At the far end of a rat trap's mesh tunnel, a separate mesh end wall stands inside the tunnel. One part has to join the two and cover the raw edge, where hands take hold.

- The tunnel's roof is flat to 38 mm each side of the middle; its walls then fall at 15.3° off upright for 71 mm. The bends between them have an outside radius of 1.0 mm.
- The end wall's flanges lie inside roof and walls and end flush with the tunnel. Together the two layers are 1.0 mm thick.
- The end wall's front face is 11.5 mm in from the tunnel's end. It mustn't move either way when a rat pushes it with 5 N.
- The mesh has diamond openings, 8.8 mm across and 7.8 mm along the tunnel. Some are centred 13.6 mm in from the end, 22 mm each side of the roof's middle and 60 mm down each wall.
- No more than 1.5 mm may stand out behind the tunnel.
- Used outdoors; 3,000 a year.

The job is to clamp two layers, hide an edge and stop the end wall in both directions. A folded strip of 0.5 mm galvanised DX51D does all three without a fastener, once the tunnel's own edge is cut back at the roof's corners.

The strip is 10 mm wide and follows roof and walls. Along the end it turns back under itself in three hems, one for each face, with 5 mm legs and a 1.0 mm gap for the two layers. The hems stop 3 mm short of the roof's corners, so that the corners can bend. The strip starts 0.5 mm in from the tunnel's end there, so a straight tunnel edge would lie bare for about 7 mm at each corner, where a hand can meet it. The tunnel's designer is therefore asked to cut that edge back by 2 mm, over 9 mm round each corner, to end under the strip and its hems. Until that is done, the tunnel's edge stays bare at the corners. The strip's own edge is rounded there, to a radius of 0.2 mm, before fitting. The strip runs the full 71 mm down each wall; at 69 mm it would leave 2 mm of edge bare at the foot. The fold stands out 1.0 mm behind the tunnel and keeps the end wall from moving backward.

Four prongs on the other edge keep it from moving forward. Each is 3.2 mm wide and goes 3.5 mm down through a diamond, which is about 4.4 mm wide at that point. They touch the end wall's front face and also lock the strip on the tunnel.

It is laser cut, with the hems bent open and closed after fitting.

The model, in FreeCAD:

```python
"""Rear binding. The tunnel ends at y = 0 and runs to +y; the top of its roof is at z = 90."""

from math import cos, radians, sin

import FreeCAD as App
import Part
from FreeCAD import Vector

T = 0.5                     # galvanised sheet; the mesh is as thick
BEND_R = 0.5                # inside radius of bends and hems; tighter would craze the zinc
K = 0.38                    # place of the neutral layer in a bend
RELIEF = 0.5                # flat left between a bend and a notch
HEM_LEG = 5
ROOF_X, ROOF_Z = 38, 90
SLOPE = 15.3                # walls off upright
BAND_W, BAND_LEG = 10, 71   # the strip's width, and its length down each wall
HEM_INSET = 3               # hems stop short of the corners
EDGE_R = 0.2                # the strip's edge between the hems, where hands meet it
PRONG_W, PRONG_L, PRONG_LEG = 3.2, 1, 3         # four, each pressed in through a diamond to lock the strip on
REAR_PRONGS = (4, 18)
PITCH_X = 11


def sind(angle):
    return sin(radians(angle))


def cosd(angle):
    return cos(radians(angle))


OUT_R = BEND_R + T
WALL_U = ROOF_X + radians(90 - SLOPE) * (BEND_R + K * T)   # where the wall begins in the flat mesh


def corner(radius, angle, down=0):
    """A point (x, z) on the bend from roof to wall, or further down the wall."""
    return Vector(ROOF_X + radius * cosd(angle) + down * sind(SLOPE),
                  0,
                  ROOF_Z - OUT_R + radius * sind(angle) - down * cosd(SLOPE))


# x runs along the cut, z out of the sheet
ROOF_CUT = App.Placement(Vector(0, 0, ROOF_Z), App.Rotation())
WALL_CUT = App.Placement(corner(OUT_R, SLOPE), App.Rotation(Vector(0, 1, 0), 90 - SLOPE))


def extrude_along(cut, start, length, wire):
    """Extrude a section along a cut, from start."""
    solid = Part.Face(wire).extrude(Vector(length, 0, 0))
    solid.Placement = cut.multiply(App.Placement(Vector(start, 0, 0), App.Rotation()))
    return solid


def hem(cut, start, length):
    """A hem folded back under the sheet; its root laps the band's rounded edge."""
    root = RELIEF + T
    inner_top = Vector(0, 0, 0)
    inner_bottom = Vector(0, 0, -2 * BEND_R)
    outer_bottom = Vector(0, 0, -2 * BEND_R - T)
    outer_top = Vector(0, 0, T)
    wire = Part.Wire([
        Part.makePolygon([outer_top, Vector(0, root, T), Vector(0, root, 0), inner_top]),
        Part.Arc(inner_top, Vector(0, -BEND_R, -BEND_R), inner_bottom).toShape(),
        Part.makePolygon([
            inner_bottom,
            Vector(0, HEM_LEG, -2 * BEND_R),
            Vector(0, HEM_LEG, -2 * BEND_R - T),
            outer_bottom,
        ]),
        Part.Arc(outer_bottom, Vector(0, -OUT_R, -BEND_R), outer_top).toShape(),
    ])
    return extrude_along(cut, start, length, wire)


def prong(cut, offset):
    """A prong bent inwards from the edge of the band."""
    bend_y = BAND_W + PRONG_L
    tip = -BEND_R - PRONG_LEG
    inner_top = Vector(0, bend_y, 0)
    inner_end = Vector(0, bend_y + BEND_R, -BEND_R)
    outer_end = Vector(0, bend_y + OUT_R, -BEND_R)
    outer_top = Vector(0, bend_y, T)
    wire = Part.Wire([
        Part.makePolygon([outer_top, Vector(0, BAND_W, T), Vector(0, BAND_W, 0), inner_top]),
        Part.Arc(
            inner_top,
            Vector(0, bend_y + BEND_R * sind(45), -BEND_R + BEND_R * cosd(45)),
            inner_end,
        ).toShape(),
        Part.makePolygon([
            inner_end,
            Vector(0, bend_y + BEND_R, tip),
            Vector(0, bend_y + OUT_R, tip),
            outer_end,
        ]),
        Part.Arc(
            outer_end,
            Vector(0, bend_y + OUT_R * sind(45), -BEND_R + OUT_R * cosd(45)),
            outer_top,
        ).toShape(),
    ])
    return extrude_along(cut, offset - PRONG_W / 2, PRONG_W, wire)


on_roof, on_wall = (column * PITCH_X / 2 for column in REAR_PRONGS)
middle = (90 + SLOPE) / 2

roof_end = Vector(ROOF_X, 0, ROOF_Z)
roof_end_top = Vector(ROOF_X, 0, ROOF_Z + T)
section = Part.Wire([
    Part.makePolygon([roof_end_top, Vector(0, 0, ROOF_Z + T), Vector(0, 0, ROOF_Z), roof_end]),
    Part.Arc(roof_end, corner(OUT_R, middle), corner(OUT_R, SLOPE)).toShape(),
    Part.makePolygon([
        corner(OUT_R, SLOPE),
        corner(OUT_R, SLOPE, BAND_LEG),
        corner(OUT_R + T, SLOPE, BAND_LEG),
        corner(OUT_R + T, SLOPE),
    ]),
    Part.Arc(corner(OUT_R + T, SLOPE), corner(OUT_R + T, middle), roof_end_top).toShape(),
])
band = Part.Face(section).translated(Vector(0, RELIEF, 0)).extrude(Vector(0, BAND_W - RELIEF, 0))

front_arcs = [
    edge for edge in band.Edges
    if isinstance(edge.Curve, Part.Circle) and edge.CenterOfMass.y < BAND_W / 2
]
band = band.makeFillet(EDGE_R, front_arcs)    # runs on along the flats, where the hems fill it again

band = band.multiFuse([
    hem(ROOF_CUT, 0, ROOF_X - HEM_INSET),
    hem(WALL_CUT, HEM_INSET, BAND_LEG - HEM_INSET),
    prong(ROOF_CUT, on_roof),
    prong(WALL_CUT, on_wall - WALL_U),
])

result = band.fuse(band.mirror(Vector(0, 0, 0), Vector(1, 0, 0))).removeSplitter()
Part.show(result)
```
